A trumpet's bell screws into a socket beside the valves, and its long lever strains that thread. A support further forward, on the third valve's casing, has to steady the bell's sleeve and still let it turn and pass through when the bell is changed.

The sleeve is 19 mm in diameter. Its axis crosses the casing's at right angles, 21.5 mm away, and the casing is 20 mm in diameter there. The valve's cap, up to 24 mm across, begins 7.5 mm above the crossing. With 30 N sideways on the bell's rim, the support may take up to 500 N along the line between the two axes, either way. One is brazed on each of 1,200 trumpets a year.

The sleeve must be held on all sides and leave only forwards, so the support is a plain ring. It is turned from C360 brass tube, 8 mm long, with a 19.05 mm bore. The 0.05 mm of play lets the sleeve turn by hand; the bore is masked in plating to keep it.

At 24 mm outside, the ring overlaps the casing by 0.5 mm. A seat milled to the casing's 10 mm radius takes up this overlap and sets the distance between the axes. It gives the silver braze about 34 mm², so 500 N pulls on it with 15 MPa. Under the seat the wall is still 2 mm, and elsewhere 2.5 mm. The sleeve fills the bore and helps to keep the ring round under load.

The outer edges are chamfered by 0.5 mm, and the ring curves away from the valve's cap without touching it.

CAD program (CadQuery, mm):

```python
"""Bell ring, centred on the origin. The sleeve's axis is z; the casing, upright on the trumpet, lies along x here, on the -y side."""

import cadquery as cq

PLAY = 0.05  # on diameter, between the sleeve and the bore
BALUSTER_D = 20
BELL_Y = 21.5
BELL_NUT_D = 19
BELL_RING_D, BELL_RING_L = 24, 8  # brazed to the third casing on one mandrel with the socket; the bell's sleeve turns in it

ring = (
    cq.Workplane("XY")
    .circle(BELL_RING_D / 2)
    .extrude(BELL_RING_L / 2, both=True)
    .edges("%CIRCLE")
    .chamfer(0.5)
    .faces(">Z")
    .workplane()
    .hole(BELL_NUT_D + PLAY)
)

baluster = (
    cq.Workplane("YZ", origin=(0, -BELL_Y, 0))
    .circle(BALUSTER_D / 2)
    .extrude(BELL_RING_D / 2, both=True)
)

result = ring.cut(baluster)
```
